- Roof over the electronics on a robot's deck, and seat of its arm. 150 a year.
- Datum: x lengthwise from the robot's middle (front negative), y from the centreline, z from the deck floor's top.
- Deck floor: 280 mm wide, rear edge x = 266. A lidar stands forward of x = -220.
- Arm seat z = 83. M5 threads at (-161 and -91, ±35) for the foot and (-184 and -54; 0, ±113) for its plate.
- A separate stiffener under the arm, a stay for the mast (under the roof, x = 220 to 226) and ties across the feet are welded in.
- Keys must reach deck screws at x = -134, 20 and 190, y = ±120, from the side, and screws at (-172, ±92) and (255, ±27) from above.
- A mast of 15 x 30 mm rises at x 226 to 241, with leads down its front. The arm's cables rise through the roof near the centreline, anywhere between x = 20 and 200. The tallest unit is 48 mm high.
- The arm loads it with 74 N and up to 34 N m.

The arm needs a firm roof, while keys, air and cables need holes. A U of 2 mm DC01, 280 mm wide and 460 long, does both after laser cutting and two bends.

Each side has a window open at the bottom, 349 mm long and 51 high, which frees the three deck screws. Above it a band 32 mm deep remains as a beam, and legs of 48 and 63 mm stand at the ends. The window corners have a 14 mm radius, since the arm's moment runs through them.

In the roof there is a 150 x 84 mm cable opening, a slot for the mast's leads, and a cut-out for the mast that is open to the rear, where it widens to 76 mm so that a key reaches the rear screws. Two 9.5 mm holes let a key down to the front screws. The M5 points are 6.4 mm holes for pressed-in nuts, as 2 mm is too thin for threads. Cut edges are brushed, because hands reach in.

The model, in CadQuery:

```python
"""Hood. x and y are the brief's, but z counts from the ground: the deck floor's top lies at z = 172."""

import cadquery as cq


def grid(us, vs):
    return [(u, v) for u in us for v in vs]


def both(half, middle=0):
    return middle - half, middle + half


PLATE = 3
PANEL = 2
EDGE_BREAK = 0.3  # brushed onto the cut edges of pieces that are too large for the tumbler
FRAME_Z = 151
TOP_Z = FRAME_Z + PLATE
RAIL_HALF = 266
PROFILE_H = 15
DECK_Z = TOP_Z + PROFILE_H
SHELF_Z = DECK_Z + PLATE
DECK_HALF, DECK_FRONT, DECK_TOP = 140, -194, 255
LENGTH = RAIL_HALF - DECK_FRONT
FRONT_TIE_X = -172
FRONT_TIE_Y = 92
HOOD_SCREWS = grid([FRONT_TIE_X], both(FRONT_TIE_Y))
ARM_X = -126
ARM_PLATE_SCREWS = grid((-184, -54), (-113, 0, 113))
ARM_SCREWS = grid(both(35, ARM_X), both(35))  # four M5 on a 70 square
MAST_X = 226
MAST_W = 30
CLINCH = {4: (5.4, 7.9, 2), 5: (6.4, 8.7, 2), 6: (8.7, 11, 4)}  # hole, body, height


def arch(half, top, r):
    """A block on the shelf, as long as the hood, with its upper long edges rounded."""
    return (
        cq.Workplane(origin=(DECK_FRONT, 0, SHELF_Z))
        .box(LENGTH, 2 * half, top - SHELF_Z, centered=(False, True, False))
        .edges("|X and >Z")
        .fillet(r)
    )


def opening(x0, x1, half, r):
    """A cutter for a rounded rectangular opening in the top."""
    return (
        cq.Workplane(origin=((x0 + x1) / 2, 0, DECK_TOP))
        .box(x1 - x0, 2 * half, 4 * PANEL)
        .edges("|Z")
        .fillet(r)
    )


def hood_sheet():
    windows = (
        cq.Workplane("XZ")
        .center((-146 + 203) / 2, (140 + 223) / 2)
        .rect(203 + 146, 223 - 140)
        .extrude(DECK_HALF, both=True)
        .edges("|Y")
        .fillet(14)
    )
    notch = (
        cq.Workplane(origin=(0, 0, DECK_TOP))
        .polyline([
            (240, -38), (RAIL_HALF, -38), (RAIL_HALF, -50), (280, -50),
            (280, 50), (RAIL_HALF, 50), (RAIL_HALF, 38), (240, 38),
        ])
        .close()
        .extrude(2 * PANEL, both=True)
        .edges("|Z and <X")
        .fillet(5)
        .edges("|Z")
        .edges(cq.selectors.BoxSelector((RAIL_HALF - 1, -39, 0), (RAIL_HALF + 1, 39, 2 * DECK_TOP)))
        .fillet(8)
    )
    return (
        arch(DECK_HALF, DECK_TOP, 2 * PANEL)
        .cut(arch(DECK_HALF - PANEL, DECK_TOP - PANEL, PANEL))
        .cut(windows)  # side windows
        .cut(opening(34, 184, 42, 8))  # cable opening
        .cut(opening(203, 218, 30, 5))  # the mast's leads
        .cut(opening(MAST_X - 0.5, 250, MAST_W / 2 + 0.5, 2))
        .cut(notch)
    )


# the edges across the sheet are as long as it is thick, and only the bend lines run its full length
sheet = (
    hood_sheet()
    .edges()
    .filter(lambda e: PANEL + 0.01 < e.Length() < LENGTH - 0.01)
    .chamfer(EDGE_BREAK)
)

top = cq.Workplane(origin=(0, 0, DECK_TOP))
result = (
    sheet
    .copyWorkplane(top)
    .pushPoints(ARM_SCREWS + ARM_PLATE_SCREWS)
    .hole(CLINCH[5][0], PANEL)
    .copyWorkplane(top)
    .pushPoints(HOOD_SCREWS)
    .hole(9.5, PANEL)  # driver access under the arm plate
)
```
